- Turns the speed control of a laboratory mixer, by gloved fingers, with up to 30 N mm.
- Heights are from the panel's face, on the shaft's axis.
- Shaft: 6 across, split, with 18 splines on its last 7 mm; it ends at 11.6.
- Around the shaft, a hexagon nut 10 across flats stands up to 1.1, and a threaded bush 7 across up to 1.6. The knob must hide both and not rub on the panel.
- On top comes a metal disc 29 across. Its recess is 27 across and 1.1 deep; the disc's rim sits at 10.5 and the recess's floor at 11.6.
- A printed-style scale of radius 18 on the panel must stay visible.
- Wiped with ethanol. 2,000 a year.

The knob is a hollow cup, injection moulded in ABS, which is tough enough for a push fit and gives an even black surface.

Its outside is 30 mm across at the foot and 29 mm at the top, where it meets the metal disc. That taper also releases it from the mould, and leaves the scale clear by nearly 3 mm. The skirt and top are about 2 mm thick, so they cool evenly. The skirt stops 0.6 mm above the panel and covers the nut.

A central boss starts at a height of 6, well above nut and bush, and gives 5.6 mm of grip. Its bore is 5.8 mm for the 6 mm shaft: the split shaft springs in and its splines bite, so no set screw is needed. The bore runs right through and the disc hides it.

A neck 26.8 mm across and 1.1 mm high centres the disc with 0.1 mm of play a side for the glue.

The model, in CadQuery:

```python
"""Knob."""

import cadquery as cq

KNOB_D = 30
KNOB_H = 13
KNOB_GAP = 0.6
KNOB_CAP_D = 29
KNOB_CAP_H = 2.5
KNOB_CAP_T = 1.4
KNOB_NECK_D = 27

top, shoulder = KNOB_H - KNOB_CAP_T, KNOB_H - KNOB_CAP_H
neck = KNOB_NECK_D / 2 - 0.1
knob = (
    cq.Workplane("XZ")
    .polyline([(0, 6), (4.6, 6), (4.8, top - 2), (KNOB_D / 2 - 2.3, top - 2), (KNOB_D / 2 - 2, KNOB_GAP), (KNOB_D / 2, KNOB_GAP),
               (KNOB_CAP_D / 2, shoulder), (neck, shoulder), (neck, top), (0, top)])
    .close()
    .revolve(360, (0, 0), (0, 1))
    .faces(">Z").workplane(origin=(0, 0, top))
    .hole(2 * 2.9)  # the split 6 mm shaft springs in, and its 18 splines bite
)

result = knob
```
